- Carries a belt pulley and takes its torque from a planet carrier.
- Datum: the carrier's front face; distances run forward.
- Carrier: steel, 2.7 mm thick, 4 mm reamed bore with 0.3 mm chamfers. Planets turn close behind it.
- Two bearings, 5 × 13 × 4 mm, lie at 0.6 to 4.6 and 10.3 to 14.3 mm; their inner rings are 7.6 mm outside.
- A 0.2 mm shim and a circlip, DIN 471 5 × 0.6, hold the front one with 0.1 mm of end play.
- Pulley: aluminium, 3.97 mm bore, from 15.7 to 23.6 mm.
- Worst load: 167 N sideways at 19.65 mm, with 0.7 N·m.
- 312 rpm, both ways, indoors.
- 3,000 a year.

Side load rules here. At the pulley's shoulder the shaft bends at 167 × 3.95 / 6.28 = 105 MPa, and in the circlip's groove at about 80. Stainless 420, hardened to about 50 HRC, carries that easily and gives the bearings hard seats. I turn it with grinding stock, harden it, then grind pulley seat, journal and stub in one holding, so the pulley runs true to the bearings. That holding is between centres, which plain flat ends would not allow, so each end has a centre hole of 60°, 1.2 mm wide at the mouth. A 0.5 mm pilot, 1.4 mm deep from the end, keeps the centre's point clear.

From the rear: a 4.03 mm stub, 2.5 mm long, pressed into the carrier and ending 0.2 mm inside it. Next a 6.8 mm collar, 0.6 mm thick, spaces the carrier from the rear bearing and touches only its inner ring. The journal is 5 mm. The groove is 4.8 mm in diameter and 0.7 mm wide, placed so that the clip bears on its front wall and leaves the end play.

At 15.7 mm the shaft steps down to 4 mm. The step stops the pulley when it is pressed on, and both bearings slide over the thinner end without rubbing.

The model, in CadQuery:

```python
"""Output shaft."""

import cadquery as cq

EDGE = 0.2  # broken edge
LEAD_IN = 0.3  # chamfer on seats, spigots and shaft ends
TIGHT = 0.03
RUN = 0.2  # axial play of running pieces
PIN_LEN = 6
PIN_SUNK = 0.3
CARRIER_T = 2.7
CARRIER_BORE = 4
WASHER_T = 0.3
STAGE_LEN = WASHER_T + RUN + PIN_LEN + PIN_SUNK
STUB_LEN = CARRIER_T - RUN  # in the carrier, short of its rear face
GEARHEAD_LEN = 35
ADAPTER_BAND, FLANGE_BAND = 2.6, 3.5
ADAPTER_SPIGOT, FLANGE_SPIGOT = 4.7, 9.5
LAND_H = 0.5
ADAPTER_LEN = ADAPTER_BAND + ADAPTER_SPIGOT + LAND_H
PILOT_H = 2.1
FLANGE_Z = GEARHEAD_LEN - FLANGE_BAND - FLANGE_SPIGOT
OUT_BEARING = (5, 13, 4)  # 695ZZ, static rating 430 N: bore, outside, width
WEB_T = 5.7
FRONT_BEARING_Z = FLANGE_Z + OUT_BEARING[2] + WEB_T
OUT_SHIM, OUT_PLAY = (5, 7, 0.2), 0.1  # the shim is picked from 0.1, 0.2 and 0.3 to leave this end play
CLIP_T, CLIP_GROOVE_D, CLIP_GROOVE_W = 0.6, 4.8, 0.7  # DIN 471 5 x 0.6
CLIP_Z = FRONT_BEARING_Z + OUT_BEARING[2] + OUT_SHIM[2] + OUT_PLAY
OUT_SHAFT_D, COLLAR_D, PULLEY_SEAT_D = OUT_BEARING[0], 6.8, 4
CENTRE_HOLE, CENTRE_PILOT, CENTRE_DEPTH = 1.2, 0.5, 1.4  # in both ends, for grinding: mouth of the 60 degree cone, pilot, whole depth
OUT_CARRIER_FACE_Z = ADAPTER_LEN + 2 * STAGE_LEN
COLLAR_T = FLANGE_Z - OUT_CARRIER_FACE_Z
PULLEY_FACE = 6.5
GUIDE_T = 0.4
LIP_T = 0.3
SHOULDER_Z = GEARHEAD_LEN + PILOT_H  # of the shaft; the pulley is pressed against it
PULLEY_Z = SHOULDER_Z + GUIDE_T + LIP_T  # rear end of the teeth
OUT_SHAFT_END_Z = PULLEY_Z + PULLEY_FACE + GUIDE_T + LIP_T


stub = CARRIER_BORE + TIGHT
end, shoulder, groove = (z - OUT_CARRIER_FACE_Z for z in (OUT_SHAFT_END_Z, SHOULDER_Z, CLIP_Z))

shaft = (
    cq.Workplane("XY")
    .circle(stub / 2).extrude(-STUB_LEN)
    .faces("<Z").chamfer(LEAD_IN)
    .faces(">Z").workplane().circle(COLLAR_D / 2).extrude(COLLAR_T)
    .faces(">Z").workplane().circle(OUT_SHAFT_D / 2).extrude(shoulder - COLLAR_T)
    .faces(">Z").chamfer(EDGE / 2)
    .faces(">Z").workplane().circle(PULLEY_SEAT_D / 2).extrude(end - shoulder)
    .faces(">Z").chamfer(LEAD_IN)
)

clip_groove = (
    cq.Workplane("XY", origin=(0, 0, groove + CLIP_T))
    .circle(COLLAR_D / 2)
    .circle(CLIP_GROOVE_D / 2)
    .extrude(-CLIP_GROOVE_W)
)
shaft = shaft.cut(clip_groove)

for face in (">Z", "<Z"):
    shaft = shaft.faces(face).workplane(origin=(0, 0, 0)).cskHole(CENTRE_PILOT, CENTRE_HOLE, 60, CENTRE_DEPTH)

result = shaft
```
